- The front wall of a column that encloses a robot's lifting mast and steadies its upper end.
- Datum: mast axis and deck top; forward is negative.
- Below, it stands on a flange plate whose top is at 8 mm and whose front edge is at −232. Above, it meets a head plate at 654.5.
- Two steel side plates, with inner faces at ±96 mm, will be cut to follow this wall's profile.
- A collar round the column at 626 mm has its front inner edge at −94.1.
- Inside, a 60 mm square lift motor stands at −159, with its top at 219. Its cables turn at 259. Its base plate, between 60 and 75 mm, reaches forward to −200. The mast's slider reaches forward to −60, between 150 and 570 mm.
- Load: about 100 N lengthwise at the head in a quick stop.
- Rain and dust outside.
- 60 a year.

The wall must stand close to the mast at the top, where the collar fits round it, and well forward at the foot, where the motor stands. One sheet with two bends joins both levels without a seam across the weather side.

It is 3 mm S235, laser-cut and bent, 192 mm wide to fit between the side plates. The upper part has its outer face 94 mm ahead of the mast axis, just inside the collar, and leaves 31 mm to the slider. The foot's face is at −218. That leaves about 26 mm in front of the motor and 15 mm in front of its base plate, and a 14 mm ledge on the flange for the weld.

The slope between them runs from 293 to 389 mm above the deck, over the motor's cables. At about 38° to the level it sheds water. Both bends have a 3 mm inner radius, equal to the sheet. The 100 N at the head is light work for a closed column of this section.

The part in build123d (millimetres):

```python
"""Column front. Here y is up from the ground and z runs across; the mast axis is at x = 114 and the deck top at y = 726."""

from build123d import *

GROUND = 0.5
DECK_Z = 726
COLUMN_X, COLUMN_Y, COLUMN_T, COLUMN_SIDE_T = (20, 208), 99, 3, 3
FOOT_X, FOOT_KNEE, FOOT_TOP = -104, 1019, 1115
COLUMN_PLATE_T = 8
COLUMN_Z = DECK_Z + COLUMN_PLATE_T
LIFT_DOWN = 100
LIFT_UP = 300
POST, BUFFER = 60, (25, 15)  # standoff and rubber buffer
BASE_Z, BASE_T = DECK_Z + POST, 15
BASE_TOP = BASE_Z + BASE_T
SLIDER_T = 20
SLIDER_Z = BASE_TOP + POST + BUFFER[1] + LIFT_DOWN
MAST_FOOT_T = 10 - GROUND
MAST_Z = SLIDER_Z + SLIDER_T + MAST_FOOT_T
HEAD_Z = MAST_Z + POST + BUFFER[1] + LIFT_UP


def outline(*points):
    """A closed outline. A third number rounds that corner, or chamfers it if negative."""
    turn = sum(a[0] * b[1] - b[0] * a[1] for a, b in zip(points, points[1:] + points[:1]))
    with BuildSketch() as sketch:
        Polygon(*[p[:2] for p in (points if turn > 0 else points[::-1])], align=None)
        for x, y, edge in (p for p in points if len(p) > 2 and p[2]):
            corner = sketch.vertices().sort_by_distance((x, y, 0))[0]
            fillet(corner, edge) if edge > 0 else chamfer(corner, -edge)
    return sketch.sketch


def beside(line, gap, closed=False):
    """The line moved to its left by gap, with mitred corners."""
    ends = zip(line, line[1:] + line[:1]) if closed else zip(line, line[1:])
    normals = [Vector(a[1] - b[1], b[0] - a[0]).normalized() for a, b in ends]
    pairs = zip(normals[-1:] + normals, normals) if closed else zip(normals[:1] + normals, normals + normals[-1:])
    return [tuple(Vector(p) + (m + n) * gap / (1 + m.dot(n)))[:2] for p, (m, n) in zip(line, pairs)]


def bend_radius(t):
    return t if t < 6 else 1.5 * t


def bent(line, t):
    """Section of a bent sheet that lies left of the line."""
    left = [(b[0] - a[0]) * (c[1] - b[1]) > (b[1] - a[1]) * (c[0] - b[0]) for a, b, c in zip(line, line[1:], line[2:])]
    near, far = ([0, *(bend_radius(t) + t * (k == side) for k in left), 0] for side in (True, False))
    return outline(*[(*p, r) for p, r in zip(line, near)], *[(*p, r) for p, r in zip(beside(line, t), far)][::-1])


def column_line():
    return [(COLUMN_X[0], HEAD_Z), (COLUMN_X[0], FOOT_TOP), (FOOT_X, FOOT_KNEE), (FOOT_X, COLUMN_Z)]


with BuildPart() as front:
    extrude(bent(column_line(), COLUMN_T), COLUMN_Y - COLUMN_SIDE_T, both=True)

result = front.part
```
